The screw that holds a mower's rear wheel needs a cover against mud, one that can be prised off whenever the wheel is changed; two per mower make 40,000 a year. Heights count outward from a flat ring on the rim, between radii 47.5 and 51.5: inside it the rim's dish lies at -9 and is 3 mm thick, with four slots, 6.2 x 9.2 mm, whose outer edges are 37.2 mm from a line through the axle and whose centres are 12 mm to each side of it. The screw's head reaches -1.4, the tyre's outer face is at 6, and the cover may stand up to 12.

Four clips hold the cap in the dish's slots, so it needs no screws and can be prised off. It is a shallow dome of ASA, 101 mm across and 9 mm high, with a 2.2 mm wall; its rim rests on the flat ring.

Each clip carries a barb that hooks about 0.8 mm under the dish. The barb's holding face is cut at 45 degrees, so a firm pull bends the clip inward and frees it, and its tip tapers as a lead-in. Below its thicker root a clip is about 1.9 mm thick and 12 long, so snapping in strains it by at most about 1.5 x 1.9 x 0.8/12² = 1.6%, which is below ASA's yield.

The barbs are undercuts, and two slides in the mould form them, one for each pair. Five oblong dimples mark the face.

CAD program (build123d, mm):

```python
"""Hub cap. z points outward from the tyre's outer face, so the rim's flat ring lies at z = -6."""

import math
from collections import namedtuple
from functools import cache
from build123d import *

Round = namedtuple("Round", "x y r")


def rect(x0, x1, y0, y1, r):
    return [(x1, y0, r), (x1, y1, r), (x0, y1, r), (x0, y0, r)]


def lean(height, draft=1):
    return abs(height) * math.tan(math.radians(draft))


TUB_WALL = 3
HUBCAP_R, HUBCAP_Z, CLIP_X, CLIP_Y = 50.5, -6, 36, 12


def corners(outline, inset=0):
    """For each corner of an outline that is moved inward by inset: where its arc begins, its middle, and where it ends."""
    lines = []
    for a, b in zip(outline, outline[1:] + outline[:1]):
        ra, rb = (p.r if isinstance(p, Round) else 0 for p in (a, b))
        heading = math.atan2(b[1] - a[1], b[0] - a[0]) - math.asin((rb - ra) / math.dist(a[:2], b[:2]))
        left = Vector(-math.sin(heading), math.cos(heading))
        lines.append((heading, left, left.dot(Vector(*a[:2])) - ra + inset))
    out = []
    for p, (h0, n0, d0), (h1, n1, d1) in zip(outline, lines[-1:] + lines[:-1], lines):
        turn = (h1 - h0 + math.pi) % math.tau - math.pi
        if isinstance(p, Round):
            turn, r, centre = (turn % math.tau if p.r > 0 else -(-turn % math.tau)), p.r - inset, Vector(p.x, p.y)
        elif not p[2] and not inset:
            r, centre = 0, Vector(*p[:2])
        else:
            r = math.copysign(max(p[2] - math.copysign(1, turn) * inset, 0.6), turn) if p[2] else 0
            det = n0.X * n1.Y - n0.Y * n1.X
            centre = Vector((d0 + r) * n1.Y - (d1 + r) * n0.Y, (d1 + r) * n0.X - (d0 + r) * n1.X) / det
        out.append((centre - n0 * r, centre - Vector(-math.sin(h0 + turn / 2), math.cos(h0 + turn / 2)) * r, centre - n1 * r))
    return out


def contour(outline, z=0, inset=0):
    """The closed wire of an outline at height z."""
    spots = [[p + Vector(0, 0, z) for p in arc] for arc in corners([p if len(p) > 2 else (*p, 0) for p in outline], inset)]
    edges = []
    for (a, middle, b), (c, *_) in zip(spots, spots[1:] + spots[:1]):
        edges += [Edge.make_three_point_arc(a, middle, b)] if (b - a).length > 1e-6 else []
        edges += [Edge.make_line(b, c)] if (c - b).length > 1e-6 else []
    return Wire(edges)


def Lofted(sections, on=Plane.XY, mode=Mode.ADD):
    """A ruled body through sections (outline, z, inset)."""
    return BasePartObject(Solid.make_loft([contour(*s) for s in sections], ruled=True).moved(on.location), mode=mode)


def Drafted(outline, z0, z1, draft=1, inset=0, past=0, on=Plane.XY, mode=Mode.ADD):
    """The outline at z0, leaning in toward z1 by the draft; past runs it on beyond z0."""
    slope, way = math.tan(math.radians(draft)), math.copysign(1, z1 - z0)
    return Lofted([(outline, z0 - way * past, inset - slope * past), (outline, z1, inset + slope * abs(z1 - z0))], on, mode)


def Turned(profile, on=Plane.XY, mode=Mode.ADD):
    """A profile (r, z) revolved about z."""
    return BasePartObject(Solid.revolve(Face(contour(profile).moved(Plane.XZ.location)), 360, Axis.Z).moved(on.location), mode=mode)


CLIPS = [(side * CLIP_X, k * CLIP_Y, side) for side in (1, -1) for k in (1, -1)]
DISH_Z = -15


@cache
def hub_cap_blank():
    r, z, t = HUBCAP_R, HUBCAP_Z, 2.2
    dimple = [Round(48, 0, 6.5), Round(34, 0, 6)]
    with BuildPart() as cap:
        Turned([(0, z), (r, z), (r - 0.04, z + 2.2), (41, z + 8, 4), (20, z + 9, 200), (0, z + 9)])
        with BuildPart(mode=Mode.SUBTRACT):
            Turned([(0, z - 1), (r - t, z - 1), (r - t - 0.2, z + 0.9), (40.3, z + 8 - t, 2), (20, z + 9 - t, 200), (0, z + 9 - t)])
            with PolarLocations(0, 5, -90):
                Drafted(dimple, z + 4.6 - t, z + 12, -8, -t, mode=Mode.SUBTRACT)
        for x, y, side in CLIPS:  # clips with a lead-in; a slide cuts their barbs, at 45 degrees so that the cap can be prised off
            rows = ((-0.6, 0.3, 3.7, DISH_Z - 8), (-0.7, 2, 3.8, DISH_Z - 4.2), (-1.4, 2.2, 4.1, z + 6.8))
            Lofted([(rect(*sorted((x + side * a, x + side * b)), y - half, y + half, 0), top, 0) for a, b, half, top in rows])
        with PolarLocations(0, 5, -90):
            Drafted(dimple, z + 4.6, z + 12, -8, mode=Mode.SUBTRACT)
    return cap.part


def hub_cap_slide(side):
    with BuildPart() as slide:
        rows = ((CLIP_X + 1, 0.15), (CLIP_X + 2.4, -1.25), (100, -1.25))
        Lofted([(rect(-20, 20, DISH_Z - TUB_WALL + z, HUBCAP_Z - 0.5, 0), side * x, -lean(x - CLIP_X - 1, 0.5)) for x, z in rows], Plane.YZ)
    return slide.part


with BuildPart() as cap:
    add(hub_cap_blank())
    add([hub_cap_slide(1), hub_cap_slide(-1)], mode=Mode.SUBTRACT)

result = cap.part
```
